A dealer sets a carburetor's idle speed by shifting the rest position of its throttle slide. The adjuster enters from a flat outer face through 10.2 mm of aluminium tapped M4 x 0.5. Beyond the thread it meets a 45° ramp on the slide, which crosses the adjuster's axis 12.8 mm below the outer face at the normal setting. The slide leans on it with about 5 N. From there it must move 1.25 mm inward and 0.5 mm outward. A coil spring, 4.4 mm inside and 5.6 mm outside, sits on the outer face and is 6.0 mm long at the normal setting; it keeps the adjuster from turning under vibration. A flat screwdriver must fit. 100,000 a year, exposed to rain.

Turning has to become a fine, steady shift of the slide. The end is a 45° cone that lies flat along the ramp, so each turn of the 0.5 mm pitch moves the slide 0.5 mm. The cone ends in a 0.8 mm flat.

Under the head the screw is 18.4 mm long: 6.0 mm for the spring and 12.4 mm into the body. The thread runs to within 1 mm of the head, more than the inward travel needs. The head, 6.5 mm across, covers the 5.6 mm spring; it is 2.5 mm high, with a slot 1.0 mm wide and 1.2 mm deep.

Cold-heading steel C10C is headed from wire and the thread is rolled, which is fast at this volume and leaves a smooth thread. Zinc plating keeps off rust. A plain shank without undercuts suits both operations.

CAD program (OpenSCAD, mm):

```openscad
/*
Idle screw, tip down.

z = 0 is the underside of the head, 6 mm above the body's outer face at the normal setting.
Constants in X are places along the slide's axis, those in Y distances from that axis toward the head.
*/

$fn = 96;

BACK_Y = 16.2;
IDLE_X = -4.5;
RAMP_Y = 2.9;
IDLE_SCREW_X = -4;
ADJUST_SPRING_L = 6;
ADJUST_HEAD_D = 6.5;
ADJUST_HEAD_H = 2.5;
ADJUST_SLOT = 1;
HEAD_Y = BACK_Y + ADJUST_SPRING_L;
HEAD_FILLET = 0.2;

IDLE_TIP = RAMP_Y + IDLE_SCREW_X + 0.4 - IDLE_X - HEAD_Y;
IDLE_SHANK = [[2, 0], [2, IDLE_TIP + 1.6], [0.4, IDLE_TIP]];

module screw() {
    rotate_extrude()
        polygon([
            [0, ADJUST_HEAD_H],
            for (a = [90 : -7.5 : 0])
                [ADJUST_HEAD_D / 2 - HEAD_FILLET + HEAD_FILLET * cos(a),
                 ADJUST_HEAD_H - HEAD_FILLET + HEAD_FILLET * sin(a)],
            [ADJUST_HEAD_D / 2, 0],
            each IDLE_SHANK,
            [0, IDLE_TIP]
        ]);
}

module slot() {
    translate([0, 0, ADJUST_HEAD_H])
        cube([ADJUST_HEAD_D + 1, ADJUST_SLOT, 2.4], center = true);
}

difference() {
    screw();
    slot();
}
```
